Design the housing that carries a crawler's camera on its lift. Datum: middle of the rear face; y forward, z up.

- Lower arms pivot at y 26, z −13, with inner faces at x ±32.1. Upper arms pivot at y 8, z 6, with inner faces at x ±23.5. All turn on M5 shoulder screws, 6 mm long.
- Two 4 mm stop pins at y 8, z −16.9 end the upper arms' swing.
- The camera's nose plugs in at y 100: a 36 mm spigot, 37.5 mm for its first 9 mm, with an O-ring at y 87. Its circuit board reaches back to y 22, a plug on it to y 18, and leads coil behind the board. Two M3 screws hold the nose, one through each flank at y 94, z 0.
- An M10 socket enters the rear face at z −4.
- Accessories of 0.5 kg sit on top, on two M4 screws 20 mm apart.
- Folded, the hull's lid lies at z −21.4.

Someone may lift the whole crawler, 110 N, at y 162. It must keep out 10 m of water. 150 a year.

A pressure-tight barrel and a bracket for four arms are wanted in one. I mill both from a single piece of aluminium 6061-T6, so there is no joint to seal between them.

The rear 34 mm is a block, 46 x 42 mm, with solid metal for the upper pivots, the stop pins and the accessory threads. A 14 mm cross lug reaches out to x ±31.6 for the lower arms. In front the body is a plain tube, 41.6 mm outside and 36 mm inside. Lifting the crawler by its camera bends the tube's root with 110 × 128/3100 = 4.5 MPa.

The bore stops at y 14, which leaves 8 mm behind the board for its plug and the coiled leads. The mouth is 37.5 mm wide for 9 mm, so the nose's O-ring passes the screw holes there untouched. A small port in the flank serves for leak tests.

CAD program (CadQuery, mm):

```python
"""Carriage."""

import math

import cadquery as cq

SIDES = (-1, 1)
LEAD = 0.3  # lead-in on seats and shaft ends
SNUG = 0.02  # off the hole of a bought pin or bush
PITCH = {1.6: 0.35, 2: 0.4, 2.5: 0.45, 3: 0.5, 4: 0.7, 5: 0.8, 6: 1}
CLEAR = {1.6: 1.8, 2: 2.2, 2.5: 2.9, 3: 3.4, 4: 4.5, 6: 6.6}
HULL_X = 31
FOLDED = 7.5
LIFT_RANGE = 66
UPPER_OFFSET = cq.Vector(0, -18, 19)
UPPER_ARM = (12, 9)
BUSH_FLANGE = (14, 1)
LOWER_ARM_X = HULL_X + BUSH_FLANGE[1] + 0.1
PIVOT_THREAD = (5, 6)
PIVOT_TAP_L = 7.5
LIFT_STOP, LIFT_STOP_REACH = (4, 12), 22  # pins in the carriage, on which the upper arms end their swing
STOP_PIN_IN = 7.2
TOWER_X = 23
GLAND_THREAD = 10
LUG = cq.Vector(0, 26, -13)
BARREL_D, BARREL_BORE, CARRIAGE_L, CRADLE_L, CRADLE_R, BARREL_FLOOR, LUG_D = 42, 36, 100, 34, 8, 14, 14
LUG_X = LOWER_ARM_X - 0.5
BARREL_R = BARREL_D / 2 - 0.2
ROLL_DROP, TEST_PORT_Y, BARREL_SPOT, SMALL_GLAND, MOUNT_HOLES = 4, 56, (10, 0.8), 5, [(s * 10, 7) for s in SIDES]
MOUTH_D, MOUTH_L = 37.5, 9  # wider than the nose's O-ring, which so passes the screw holes untouched
PIGTAIL_ROOM = (20, 8)
NOSE_SCREW_Y = -6
BORE_LEAD = 0.6


def flank(s, x, y, z):
    """A workplane on side s, facing outward."""
    return cq.Workplane(cq.Plane(origin=(s * x, y, z), xDir=(0, 1, 0), normal=(s, 0, 0)))


def tapped(body, place, points, size, depth):
    """Blind threads; the tap drill goes two pitches deeper."""
    pitch = PITCH[size]
    return body.copyWorkplane(place).pushPoints(points).cboreHole(size - pitch, size, depth, depth + 2 * pitch)


def lift_stop():
    """Where a pin in the carriage's flank meets the upper arm at the top of the lift."""
    a = math.radians(FOLDED + LIFT_RANGE)
    y, z = -LIFT_STOP_REACH, -(UPPER_ARM[1] + LIFT_STOP[0]) / 2
    return LUG + UPPER_OFFSET + cq.Vector(
        0, y * math.cos(a) - z * math.sin(a), y * math.sin(a) + z * math.cos(a)
    )


# cradle, barrel and lug
carriage = (
    cq.Workplane("XZ")
    .rect(2 * TOWER_X, BARREL_D)
    .extrude(-CRADLE_L)
    .edges("|Y and >Z")
    .fillet(CRADLE_R)
)
barrel = cq.Workplane("XZ", origin=(0, CRADLE_L, 0)).circle(BARREL_R).extrude(CRADLE_L - CARRIAGE_L)
lug = cq.Workplane("YZ", origin=LUG.toTuple()).circle(LUG_D / 2).extrude(LUG_X, both=True)
carriage = carriage.union(barrel).union(lug)

# mouth and bore, each with its lead-in
seat_y = CARRIAGE_L - MOUTH_L
bore = (
    cq.Workplane("XY")
    .polyline(
        [
            (0, BARREL_FLOOR),
            (BARREL_BORE / 2, BARREL_FLOOR),
            (BARREL_BORE / 2, seat_y - BORE_LEAD),
            (BARREL_BORE / 2 + BORE_LEAD, seat_y),
            (MOUTH_D / 2, seat_y),
            (MOUTH_D / 2, CARRIAGE_L - LEAD),
            (MOUTH_D / 2 + LEAD, CARRIAGE_L),
            (0, CARRIAGE_L),
        ]
    )
    .close()
    .revolve(360, (0, 0), (0, 1))
)
pigtail_room = (
    cq.Workplane("XZ", origin=(0, BARREL_FLOOR, -ROLL_DROP))
    .circle(PIGTAIL_ROOM[0] / 2)
    .extrude(PIGTAIL_ROOM[1])
)
gland = cq.Workplane("XZ", origin=(0, 0, -ROLL_DROP)).circle(GLAND_THREAD / 2).extrude(-BARREL_FLOOR)
carriage = carriage.cut(bore).cut(pigtail_room).cut(gland)

# accessory mount, two screws 20 apart
carriage = tapped(carriage, cq.Workplane("XY", origin=(0, 0, BARREL_D / 2)), MOUNT_HOLES, 4, 7)

# arm pivots and lift stops
upper = LUG + UPPER_OFFSET
stop = lift_stop()
stop_d = LIFT_STOP[0] - SNUG
for s in SIDES:
    carriage = tapped(carriage, flank(s, LUG_X, LUG.y, LUG.z), [(0, 0)], PIVOT_THREAD[0], PIVOT_TAP_L)
    carriage = tapped(carriage, flank(s, TOWER_X, upper.y, upper.z), [(0, 0)], PIVOT_THREAD[0], PIVOT_TAP_L)
    carriage = (
        carriage.copyWorkplane(flank(s, TOWER_X, stop.y, stop.z))
        .pushPoints([(0, 0)])
        .cskHole(stop_d, stop_d + 2 * LEAD, 90, STOP_PIN_IN + 0.6)
    )

# nose screws and test port
for s, y, d in (*[(s, CARRIAGE_L + NOSE_SCREW_Y, CLEAR[3]) for s in SIDES], (-1, TEST_PORT_Y, SMALL_GLAND)):
    carriage = (
        carriage.copyWorkplane(flank(s, BARREL_R, y, 0))
        .pushPoints([(0, 0)])
        .cboreHole(d, BARREL_SPOT[0], BARREL_SPOT[1], 5)
    )

result = carriage
```
